- Job: carry a hand-driven worm gearbox inside a folded steel pedestal, so that gearbox and carrier go in as one unit.
- Datum: the gearbox's output axis, level and parallel to the pedestal's web.
- Gearbox: flat base to ISO 5211 F07, four M8 threads on a 70 mm circle. The 20 mm output shaft stands 2 mm out of the base.
- Pedestal web: 4 mm steel, its inner face 55 mm behind the axis, square to the gearbox's base. It may be drilled and is reached from outside.
- Room: a pedestal side wall runs parallel to the base, 28 mm from it. Screw heads must fit in there too.
- Load: 1.5 kN, near vertical and reversing, about 100 mm from the web and 64 mm in front of the base.
- Damp, outdoors.
- Quantity: 150 a year.

The gearbox's base stands square to the web, so something has to turn the corner. A folded bracket would flex under 1.5 kN. I use a plain block of 6061 flat bar, 90 × 140 × 20 mm, standing edge-on against the web.

The 20 mm thickness leaves 8 mm to the side wall for the gearbox screws' heads. It also gives 6 mm of metal on each side of an M8 thread in the edge.

Three such threads, 58 mm apart, hold the plate. The load turns it with about 1.5 kN × 100 mm = 150 N m. Prying about one end, the farthest screw is 128 mm away and takes roughly 0.9 kN. The load also hangs 74 mm to the side of the plate's middle, and so twists the plate on the web with 1.5 kN × 74 mm = 111 N m. Across the 116 mm between the outer screws that is 0.96 kN sideways on each; with a third of the load, 1.1 kN. The screws' holes in the web have play, so friction must carry this: tightened to 20 N m, a screw clamps with about 12 kN, which less the prying holds 1.7 kN at a friction of 0.15. The threads are 19 mm deep because aluminium is soft.

Four 9 mm holes match the gearbox's base, and a 25 mm bore clears the shaft's end. The part needs only a saw and one drilling jig.

The model, in CadQuery:

```python
"""Gear plate. Stands edge-on against the pedestal's web and carries the gearbox; about the gearbox's output axis, x away from the web, y up. The gearbox's base lies on z = 20."""

import math
import cadquery as cq

CLEAR = {3: 3.4, 4: 4.5, 5: 5.5, 6: 6.6, 8: 9, 10: 11}
POST_T = 4
POST_BACK = -105
POST_INSIDE = POST_BACK + POST_T
WORM_Y = -46
WORM_Z = 298
GEAR_CENTRES = 50
GEAR_Z = WORM_Z - GEAR_CENTRES
GEARBOX_X = (-28, 19)
GEARBOX_PCD = 70
GEAR_PLATE_T, GEAR_PLATE_W, GEAR_PLATE_Z, GEAR_PLATE_TAP, GEAR_PLATE_DRILL = 20, 90, (165, 305), 19, 22
GEAR_PLATE_SCREWS = [(GEARBOX_X[0] - GEAR_PLATE_T / 2, sum(GEAR_PLATE_Z) / 2 + k * 58) for k in (-1, 0, 1)]


def polar(radius, angle):
    return radius * math.cos(math.radians(angle)), radius * math.sin(math.radians(angle))


GEARBOX_SCREWS = [polar(GEARBOX_PCD / 2, 45 + 90 * k) for k in range(4)]
GEAR_PLATE_HOLES = [(z - GEAR_Z, 0) for _, z in GEAR_PLATE_SCREWS]
GEAR_PLATE_CORNER, GEAR_PLATE_BORE = (POST_INSIDE - WORM_Y, GEAR_PLATE_Z[0] - GEAR_Z), 25

top = cq.Workplane("XY", origin=(0, 0, GEAR_PLATE_T))
edge = cq.Workplane("YZ", origin=(GEAR_PLATE_CORNER[0], 0, GEAR_PLATE_T / 2))

plate = (
    cq.Workplane("XY", origin=(*GEAR_PLATE_CORNER, 0))
    .box(GEAR_PLATE_W, GEAR_PLATE_Z[1] - GEAR_PLATE_Z[0], GEAR_PLATE_T, centered=False)
    .copyWorkplane(top)
    .pushPoints([(0, 0)])
    .hole(GEAR_PLATE_BORE)  # clears the output shaft's end
    .copyWorkplane(top)
    .pushPoints(GEARBOX_SCREWS)
    .hole(CLEAR[8])
    .copyWorkplane(edge)
    .pushPoints(GEAR_PLATE_HOLES)
    .circle(8 / 2)
    .cutBlind(GEAR_PLATE_TAP)  # M8
    .copyWorkplane(edge)
    .pushPoints(GEAR_PLATE_HOLES)
    .circle(6.8 / 2)
    .cutBlind(GEAR_PLATE_DRILL)
)

result = plate
```
